A battery pack has two rows of lithium-ion cells, end to end, with a protection board lying flat against their sides. The steel cans sit at different voltages, up to 59 V apart, and the board's back has bare solder, up to 63 V from a can. Something must separate them for good, even if a cell's wrap chafes through.

Datum: the middle of one row. The cells are 65 mm long, and the row is wider than the board. The board is 104 mm wide and 122 mm long; its centre is 33.3 mm from the datum, toward the other row, which gets a piece of its own. Cans and board are 0.5 mm apart. Thin sense leads come down between the two rows to the board's back and must stay reachable for soldering.

The pack is shaken in use and may warm up. Each pack takes two, so 100,000 a year.

The gap of 0.5 mm sets the thickness, and the job is to resist chafing as much as voltage. Fish paper, a tough vulcanised card, does both at that thickness. With adhesive on one face it stays put while the board is fitted. It is die-cut from sheet.

The piece is 107 mm wide, 1.5 mm past the board on each side, so a slightly crooked one still covers the board's edge. Along the cells it is 64 mm long. That stops 0.5 mm short of each end of the cells, clear of the metal links there.

With a piece on each row, a slot of 2.6 mm stays open between them, and the sense leads reach the board through it. At the far end the paper runs 4.3 mm past the board. The corners are rounded at 2 mm so that they do not lift.

The part in build123d (millimetres):

```python
"""Board insulator. Self-adhesive fish paper between a row and the protection board."""

import math
from build123d import *

PAPER = 0.5
CELL_LENGTH = 65
PROTECTION_SIZE = (104, 122, 4.2)


def outline(corners, conics=False):
    """A face through corners (x, y) or (x, y, radius)."""
    runs, edges = [], []
    for before, corner, after in zip(corners[-1:] + corners[:-1], corners, corners[1:] + corners[:1]):
        p = Vector(*corner[:2])
        if len(corner) < 3 or not corner[2]:
            runs.append([p])
            continue
        a, b = (Vector(*before[:2]) - p).normalized(), (Vector(*after[:2]) - p).normalized()
        half = math.radians(a.get_angle(b)) / 2
        back = corner[2] / math.tan(half)
        runs.append([p + a * back, p + b * back])
        edges.append(Edge.make_bezier(runs[-1][0], p, runs[-1][1]) if conics else Edge.make_tangent_arc(runs[-1][0], -a, runs[-1][1]))
    for run, following in zip(runs, runs[1:] + runs[:1]):
        if (following[0] - run[-1]).length > 1e-6:
            edges.append(Edge.make_line(run[-1], following[0]))
    return Face(Wire(edges))


def oblong(x0, y0, x1, y1, radius=0):
    return outline([(x0, y0, radius), (x1, y0, radius), (x1, y1, radius), (x0, y1, radius)])


half, long = PROTECTION_SIZE[0] / 2 + 1.5, CELL_LENGTH / 2 - 0.5
with BuildPart() as paper:
    extrude(oblong(-half, -long, half, long, 2), PAPER, dir=(0, 0, 1))

result = paper.part
```
